A camera head stands on a shelf that a lift carries up and down. This is the shelf's load-bearing part. Datum: the head's turning axis at the shelf's top face; Y toward the lift, Z up.

- Head foot: 108 mm square, on top, with M5 threads at X ±48.5, Y ±48.5. A 14.5 mm plug must pass down the axis.
- Lift arm: 53 mm wide, on top from Y 73 to 135, with M5 threads at X ±10, Y 83 and 111.
- A cable socket hangs underneath on two M3 screws at X ±14, Y 64.
- A cover encloses the sides and bottom. Inside it measures 116.4 x 186.4 mm, from Y −54.2 to 132.2. Its M3 screws enter at Z −5: on both sides at Y 9 and 97, and at the front on X 0.
- Load: the lift can push or pull 540 N at the axis.
- Indoor use; 150 a year.

With 540 N at the axis and the arm's first screws 83 mm away, the plate bends with 45 N m. Through the two screw holes, 105 mm of width and 10 mm of thickness give 1,750 mm³, so 26 MPa on average. Strength would allow a thinner plate, but 10 mm leaves 3.5 mm of metal above and below the M3 threads in its edges.

I mill it from aluminium in two set-ups and drill the edge threads in a jig. It measures 115.9 x 185.9 mm, which leaves 0.25 mm all round inside the cover.

The screws for head and arm come from below through 5.5 mm holes, so no heads show on top and the cover hides them. A 25 mm hole on the axis passes the plug with its lead attached. The socket's M3 threads are 6 mm deep and don't break through the top face. The plate is powder coated.

The model, in build123d:

```python
"""Shelf plate."""

from build123d import *

def four(x, y):
    return [(i * x, j * y) for j in (-1, 1) for i in (1, -1)]


PAN_Y = -135
SHELF_W = 122
SHELF_Y = (-192, 0)
SHELF_T = 10
SHELF_WALL = 2.8
SHELF_SIDE_SCREWS = (-126, -38)
TONGUE_SCREWS = [(x, y) for x in (10, -10) for y in (-24, -52)]
SOCKET_Y = -80
SOCKET_SIZE = (18, 18, 17)
SOCKET_HOLES = 14
SOCKET_SCREWS = [(s * SOCKET_HOLES, SOCKET_Y + SOCKET_SIZE[1] / 2) for s in (1, -1)]
PEDESTAL_HOLES = four(48.5, 48.5)


def rounded(corners):
    """A face through (u, v) or (u, v, radius) corners."""
    face = Face(Wire.make_polygon([c[:2] for c in corners]))
    for u, v, radius in (c for c in corners if len(c) == 3):
        face = face.fillet_2d(radius, [face.vertices().sort_by_distance((u, v, 0))[0]])
    return face if face.normal_at().Z > 0 else -face


def mirrored(corners):
    """The corners of one half, followed by those of the other."""
    return [*corners, *((-c[0], *c[1:]) for c in reversed(corners) if c[0])]


UP = (0, 0, 1)
DOWN = (0, 0, -1)
FORWARD = (0, -1, 0)
PITCH = {3: 0.5, 4: 0.7, 5: 0.8, 6: 1, 8: 1.25}
CLEARANCE = {3: 3.4, 4: 4.5, 5: 5.5, 6: 6.6, 8: 9}
BELOW = (Align.CENTER, Align.CENTER, Align.MAX)


def facing(way, points):
    return [Plane(p, z_dir=way).location for p in points]


def level(points, z, centre=(0, 0)):
    return [(x + centre[0], y + centre[1], z) for x, y in points]


def drill(way, points, d, depth):
    with Locations(*facing(way, points)):
        Cylinder(d / 2, depth, align=BELOW, mode=Mode.SUBTRACT)


def tap(way, points, m, depth):
    """A blind thread, drilled three pitches deeper."""
    drill(way, points, m, depth)
    drill(way, points, round(m - PITCH[m] + 0.01, 1), depth + 3 * PITCH[m])


def shifted(points, dx=0, dy=0):
    return [(x + dx, y + dy) for x, y in points]


SHELF_SCREW_Z = -SHELF_T / 2


def shelf_outline(inset):
    front, back = SHELF_Y[0] + inset - PAN_Y, SHELF_Y[1] - inset - PAN_Y
    return rounded(mirrored([(SHELF_W / 2 - inset, front, 6 - inset), (SHELF_W / 2 - inset, back, 6 - inset)]))


def shelf_screw_points(inset):
    """Mouths of the five holes round the shelf, by the way that they face."""
    sides = {(s, 0, 0): [(s * (SHELF_W / 2 - inset), y - PAN_Y, SHELF_SCREW_Z) for y in SHELF_SIDE_SCREWS] for s in (1, -1)}
    return {**sides, FORWARD: [(0, SHELF_Y[0] + inset - PAN_Y, SHELF_SCREW_Z)]}


inset = SHELF_WALL + 0.25
with BuildPart() as plate:
    extrude(shelf_outline(inset), amount=-SHELF_T)
    drill(UP, [(0, 0, 0)], 25, SHELF_T)
    drill(UP, level(PEDESTAL_HOLES + shifted(TONGUE_SCREWS, 0, -PAN_Y), 0), CLEARANCE[5], SHELF_T)
    tap(DOWN, level(SOCKET_SCREWS, -SHELF_T, (0, -PAN_Y)), 3, 6)
    for way, points in shelf_screw_points(inset).items():
        tap(way, points, 3, 8)

result = plate.part
```
